- Roof of a quadcopter's electronics bay. It also carries an action camera's ramp, the antenna and the video transmitter.
- Datum: hub centre, x to the nose.
- Four 5 mm posts below at (±19.5, ±19.5), each taking an M3 screw with a 5.7 mm head.
- Camera uprights of 1.6 mm sheet end in 4.2 mm tabs along x, at (24.6, ±14.05) or (29, ±10.3). The lens between them tilts up.
- Ramp sides of 1.6 mm sheet at y = ±11.8, with a 4 mm tab at x = 1 and a 7 mm lug at x = 11.5. A 6 mm bar between the lugs pulls up on the underside with at most 12 N.
- Antenna socket: 1/4-36 thread, at the rear. Transmitter on 3.6 mm cable ties.
- Propellers sweep 127 mm circles about (±82.5, ±65).
- 2,000 a year.

Loads here are small in flight, so 1.6 mm FR4 is enough for them; it is drilled and routed in one piece. Ears of 3.7 mm radius surround the post screws and support their heads all round, and the sides draw in between them.

At the nose two horns reach forward to x = 38 over the camera, with a notch between them for the raised lens. They are this plate's nearest points to the propellers and clear them by 5.5 mm.

The tail is 19 mm wide and runs back to x = -42. It has a 6.5 mm hole for the 6.35 mm socket and small slots for the ties. Two longer strap slots lie ahead of it.

Slots for uprights and ramp are 0.1 mm larger than their tabs, with corner reliefs so that square tabs seat. Two rounded windows along the middle and one in the nose save mass.

The model, in CadQuery:

```python
"""Top plate. Roof of the stack, with horns over the camera and a tail for the antenna."""

import math
import cadquery as cq

THIN_T = 1.6  # top plate, camera uprights, ramp
M3_HOLE = 3.2
TAB_PLAY = 0.1  # a slot is so much longer than its tab, and wider than the sheet as measured
DOG_BONE_R, DOG_BONE_ANGLE = 0.55, 20  # reliefs at a slot's corners, which leave its ends and flanks flat
POST = 39 / 2  # clears a 36 board with round corners
RAMP_W = 22
ABOUT = "about"
CAMERA_BACK = 7.7
CAMERA_TAB = 4.2
CAMERA_X, CAMERA_W = 30.2, 26.5  # camera standard: a 26 mm body, with room to slide it in
CAMERA_Y = (CAMERA_W + THIN_T) / 2
HEAD_SLOT = (CAMERA_X - CAMERA_BACK + CAMERA_TAB / 2, CAMERA_Y)
MICRO_CAMERA_W = 19  # camera standard: a 19 mm body
MICRO_SLOT = (29, (MICRO_CAMERA_W + THIN_T) / 2)  # an inner pair of slots in the nose: either camera looks the way of the ramp
TOP_EAR_R, TOP_WAIST = 3.7, 14.5
TOP_HALF = [
    (31, 7.6, 7), (43, 11.2, 2.2), (25, 17.2, 6), (POST, POST, TOP_EAR_R, ABOUT), (10.5, TOP_WAIST, 6),
    (-9.5, TOP_WAIST, 6), (-POST, POST, TOP_EAR_R, ABOUT), (-28, 9.6, 9), (-42.3, 9.6, 4),
]
SMA_X, SMA_D = -35.2, 6.5  # SMA antenna socket, 1/4-36
SMA_TIE_Y, SMA_TIE_L, TIE_W = 5.9, 5, 2
TOP_WINDOWS = [(-21.3, 14, 6.4), (-1, 17.5, 11)]  # x, length, width
NOSE_WINDOW_HALF = [(26.5, 12.5, 2), (16.3, 0, 2)]
STRAP_X, STRAP_Y, STRAP_L = -13.5, 11.2, 10
TAIL_TIE_X, TAIL_TIE_Y, TAIL_TIE_L = -23.5, 10.3, 4.5  # a tie round the video transmitter
CHEEK_Y = (RAMP_W + THIN_T) / 2
CHEEK_TAB_X, CHEEK_TAB = 1, 4
LUG_X, LUG_W = 11.5, 7  # the 6 mm bar joins the lugs and bears under the top plate


def turned(x, y, angle, about=(0, 0)):
    """The point x, y of a frame that lies at about and is turned by angle."""
    c, s = math.cos(math.radians(angle)), math.sin(math.radians(angle))
    return about[0] + c * x - s * y, about[1] + s * x + c * y


def other_side(half):
    """The corners that mirror these about the x axis, in the order that goes on round."""
    return [(x, -y, *rest) for x, y, *rest in reversed(half) if y]


def both_sides(half):
    return half + other_side(half)


def tangents_meet(before, centre, radius, after):
    """Where the edges from two corners meet if they touch a circle between them (anticlockwise)."""
    normals = []
    for corner, side in ((before, 1), (after, -1)):
        away = cq.Vector(*corner[:2]) - centre
        unit = away.normalized()
        angle = side * math.degrees(math.acos(radius / away.Length))
        normals.append(cq.Vector(*turned(unit.x, unit.y, angle)))
    return centre + (normals[0] + normals[1]) * (radius / (1 + normals[0].dot(normals[1])))


def outline(corners):
    """A sheet through the corners, each rounded to its radius."""
    points = [
        tangents_meet(corners[k - 1], cq.Vector(x, y), r, corners[(k + 1) % len(corners)]) if about else cq.Vector(x, y)
        for k, (x, y, r, *about) in enumerate(corners)
    ]
    shape = cq.Workplane("XY").polyline(points).close().extrude(THIN_T)
    for point, corner in zip(points, corners):
        upright = cq.selectors.NearestToPointSelector((point.x, point.y, THIN_T / 2))
        shape = shape.edges(upright).fillet(corner[2])
    return shape


def tab_slot(tab):
    """The slot for a tab of that length, along x."""
    length, width = tab + TAB_PLAY, THIN_T + TAB_PLAY
    inset_x, inset_y = turned(DOG_BONE_R, 0, DOG_BONE_ANGLE)
    return (
        cq.Workplane("XY")
        .rect(length, width)
        .extrude(THIN_T)
        .rarray(length - 2 * inset_x, width - 2 * inset_y, 2, 2)
        .circle(DOG_BONE_R)
        .extrude(THIN_T)
    )


edge = outline(both_sides(TOP_HALF))
window = outline(both_sides(NOSE_WINDOW_HALF))
tie_slots = [
    (SMA_X, SMA_TIE_Y, SMA_TIE_L),
    (STRAP_X, STRAP_Y, STRAP_L),
    (TAIL_TIE_X, TAIL_TIE_Y, TAIL_TIE_L),
]
tab_slots = [
    (*HEAD_SLOT, CAMERA_TAB),
    (*MICRO_SLOT, CAMERA_TAB),
    (CHEEK_TAB_X, CHEEK_Y, CHEEK_TAB),
    (LUG_X, CHEEK_Y, LUG_W),
]

plate = cq.Workplane("XY").add(edge.val()).cut(window)
for x, length, width in TOP_WINDOWS:
    plate = plate.pushPoints([(x, 0)]).slot2D(length, width).cutBlind(THIN_T)
for x, y, length in tie_slots:
    plate = plate.pushPoints([(x, y), (x, -y)]).slot2D(length, TIE_W).cutBlind(THIN_T)
for x, y, tab in tab_slots:
    slot = tab_slot(tab)
    plate = plate.cut(slot.translate((x, y, 0))).cut(slot.translate((x, -y, 0)))
plate = plate.rarray(2 * POST, 2 * POST, 2, 2).circle(M3_HOLE / 2).cutBlind(THIN_T)
plate = plate.pushPoints([(SMA_X, 0)]).circle(SMA_D / 2).cutBlind(THIN_T)

result = plate
```
